A welded coolant tank on castors rolls under the front of a lathe. This part closes its front and left end.

- Datum: the tank's front left outside corner, at the underside of its 3 mm floor.
- The floor's edge runs 235 mm back along the left end, and 2,120 mm to the right along the front. There it steps 99 mm forward to a wider wing.
- Neighbours: the wing's front wall, 3 mm thick, at the end of that step; the back wall, which meets the left end's inner face at its rear edge.
- Rim: 225 mm above the datum. A chip pan hangs 20 mm higher.
- Contents: 130 litres of water-based coolant, about 165 mm deep.
- Welded to the outside: two castor brackets, a jack bracket and three stays for a front panel.
- Every seam must be tight.
- 400 a year.

Every corner that is bent instead of welded is one less seam to leak. So one strip of 3 mm S235 forms the left end, the long front and the step to the wing, with two bends in opposite directions. Laid flat it is under 2,451 mm long, so it comes out of a 2,500 mm sheet.

The strip is 222 mm high: it stands on the floor and ends at the rim. Its left leg covers the back wall's edge, and its right leg stops against the inner face of the wing's wall, so both joints are plain fillet welds.

Coolant 165 mm deep presses with 1.6 kPa at the floor. Taken as a wall held only at its foot, that bends it with 7 N mm per mm of length, or about 5 MPa in 3 mm sheet. The thickness serves welding and the brackets more than the water; the wall's stiffness at the castors is to be tested. S235 welds readily, and the inside bend radius is 3 mm.

The part in CadQuery (millimetres):

```python
"""Tank front, drawn from the machine's origin: the tank's datum corner is at (480, 125, 30), with x to the right, y to the back and z up."""

import cadquery as cq

TANK_LEFT, TANK_FRONT, TANK_BACK, TANK_LOW, TANK_TOP, TANK_WALL = 480, 125, 360, 30, 255, 3
WING_FRONT, WING_NOSE = 26, 2600

near = [
    (TANK_LEFT, TANK_BACK),
    (TANK_LEFT, TANK_FRONT),
    (WING_NOSE, TANK_FRONT),
    (WING_NOSE, WING_FRONT + TANK_WALL),
]
far = [
    (TANK_LEFT + TANK_WALL, TANK_BACK),
    (TANK_LEFT + TANK_WALL, TANK_FRONT + TANK_WALL),
    (WING_NOSE + TANK_WALL, TANK_FRONT + TANK_WALL),
    (WING_NOSE + TANK_WALL, WING_FRONT + TANK_WALL),
]

wall = (
    cq.Workplane("XY", origin=(0, 0, TANK_LOW + TANK_WALL))
    .polyline(near + far[::-1])
    .close()
    .extrude(TANK_TOP - TANK_LOW - TANK_WALL)
)

# every inside bend radius is one thickness
middle = (TANK_LOW + TANK_WALL + TANK_TOP) / 2
for corner, radius in [
    (near[1], 2 * TANK_WALL),
    (far[1], TANK_WALL),
    (near[2], TANK_WALL),
    (far[2], 2 * TANK_WALL),
]:
    wall = wall.edges(cq.selectors.NearestToPointSelector((*corner, middle))).fillet(radius)

result = wall
```
